A simulator cabin is bolted down onto a moving tube frame at three places. This part is the rear one.

Datum: the frame's middle, x rearward, y sideways.

- Cabin screws: four M12 from above, at x 320 and 410, y ±80. There is no access for a spanner below.
- The cabin floor is flat and rests on the whole frame, so nothing may rise above the tubes.
- Neighbours, all 60 mm deep: a rear tube with its face at x 450; a centre tube ending at x 228, 30 mm wide; and two rails whose faces start at the centre tube's corners and run outward and rearward at 60° to the centreline.
- Load at the four screws together: 7.9 kN down or 1 kN up.
- Indoor, painted with the frame. 40 a year.

The screws come from above and nobody can hold a nut, so the part itself must carry the threads. A 15 mm plate of S235 gives an M12 thread 1.25 diameters of length, and it welds to the tubes around it.

The outline fills the gap between rear tube, rails and centre tube, so the plate is held on four sides. It is 240 mm wide, which leaves 40 mm from the screws to the free edges. It is let in flush with the tubes' top, so the cabin floor lies flat. The corners are rounded to 5 mm.

Each pair of screws carries about 4 kN, some 50 mm from the nearest weld. Over the 240 mm width that is 4000 × 50 / (240 × 15² / 6) = 22 MPa. So the thread sets the thickness, not the bending. The outline and the holes are laser cut, and the holes then tapped. The laser follows the model, so the four holes are drawn at 10.2 mm, the core hole for M12. At the thread's full diameter, 12 mm, the tap would find no metal for a thread.

The model, in FreeCAD:

```python
"""Rear payload plate."""

import math

import FreeCAD as App
import Part
from FreeCAD import Vector

TOP_TUBE_W = 30
RAIL_TUBE_W = 40
TOP_HALF = 480
TOP_IN = TOP_HALF - TOP_TUBE_W
LADDER_HALF = 150
MOUNT_T = 15
REAR_MOUNT_HALF = 120
REAR_MOUNT_HOLES = [(x, y) for x in (320, 410) for y in (-80, 80)]  # M12 for the payload
MOUNT_CORE = 10.2  # core hole for M12, tapped after the laser
CORNER_R = 5


def sin(a):
    return math.sin(math.radians(a))


def cos(a):
    return math.cos(math.radians(a))


def turned(x, y, angle):
    return x * cos(angle) - y * sin(angle), x * sin(angle) + y * cos(angle)


def meet(one, other):
    """Where two lines cross; a line is (direction of its normal, distance from the middle)."""
    (a, d), (b, e) = one, other
    return turned(d, (e - d * cos(b - a)) / sin(b - a), a)


def bounded(lines):
    """The corners (x, y) of the figure that these lines bound, in their order."""
    return [meet(a, b) for a, b in zip(lines, lines[1:] + lines[:1])]


TOP_TUBE_MID = TOP_TUBE_W / 2
SPINE_END, _ = meet((-30, LADDER_HALF + RAIL_TUBE_W), (90, TOP_TUBE_MID))

outline = bounded([
    (0, TOP_IN),
    (90, REAR_MOUNT_HALF),
    (-30, LADDER_HALF + RAIL_TUBE_W),
    (0, SPINE_END),
    (30, LADDER_HALF + RAIL_TUBE_W),
    (270, REAR_MOUNT_HALF),
])
points = [Vector(x, y, 0) for x, y in outline]
plate = Part.Face(Part.makePolygon(points + points[:1])).extrude(Vector(0, 0, MOUNT_T))

upright = [e for e in plate.Edges if abs(e.CenterOfMass.z - MOUNT_T / 2) < 1e-3]
plate = plate.makeFillet(CORNER_R, upright)

holes = [Part.makeCylinder(MOUNT_CORE / 2, MOUNT_T + 2, Vector(x, y, -1)) for x, y in REAR_MOUNT_HOLES]
result = plate.cut(holes)
Part.show(result)
```
